A small lever in a finger exoskeleton carries a moving link at each end. The pin joins one link to the lever.

Taking the lever's far face as zero:
- lever: 0 to 1.5 mm, hard stainless, bore 2.00 mm;
- link: 1.5 mm thick, bore 2.1 mm, lying next to the lever;
- room above the link: 3 mm;
- nothing may stand more than 0.5 mm below the lever's far face.

The link must turn freely, with no more than 0.3 mm of end play. It pushes and pulls with up to 60 N when the drive stalls. The pin stays fast in the lever and is not removed in service. We need 800 a year.

One side must hold and the other must run, and a single diameter can do both. A shank of 2.03 mm presses into the lever's 2.00 mm bore and leaves 0.07 mm of play in the link's 2.1 mm bore. That makes it a plain turned part in 303 stainless, which cuts well and does not rust beside the skin.

The shank is 3.2 mm long: two thicknesses of 1.5 mm plus 0.2 mm of end play. Its end then comes flush with the lever's far face. A head of 3.5 x 0.7 mm keeps the link on, and a 0.2 mm chamfer leads the pin into its press fit.

The pin is held at one end only. With all the end play on one side, the load acts 0.95 mm from the lever: 60 x 0.95 / 0.82 mm³ = 70 MPa in bending, which 303 carries easily.

The model, in build123d:

```python
"""Link pin, drawn head down: z = 0 is the underside of its head, and the lever's far face, the brief's zero, lies at z = 3.2."""

from build123d import *

LINK_PIN_HEAD = 3.5
LINK_PIN_HEAD_T = 0.7
LINK_PIN_D = 2.03
LINK_PIN_L = 3.2


def spun(*profile):
    """A round part about z from its half section (radius, z)."""
    with BuildPart() as part:
        with BuildSketch(Plane.XZ):
            Polygon(*profile, align=None)
        revolve(axis=Axis.Z)
    return part.part


def barrel(d, length, edge):
    return [(d / 2 - edge, length), (d / 2, length - edge), (d / 2, 0)]


LINK_PIN_PROFILE = [*barrel(LINK_PIN_D, LINK_PIN_L, 0.2), (LINK_PIN_HEAD / 2, 0), (LINK_PIN_HEAD / 2, -LINK_PIN_HEAD_T)]

result = spun((0, LINK_PIN_L), *LINK_PIN_PROFILE, (0, -LINK_PIN_HEAD_T))
```
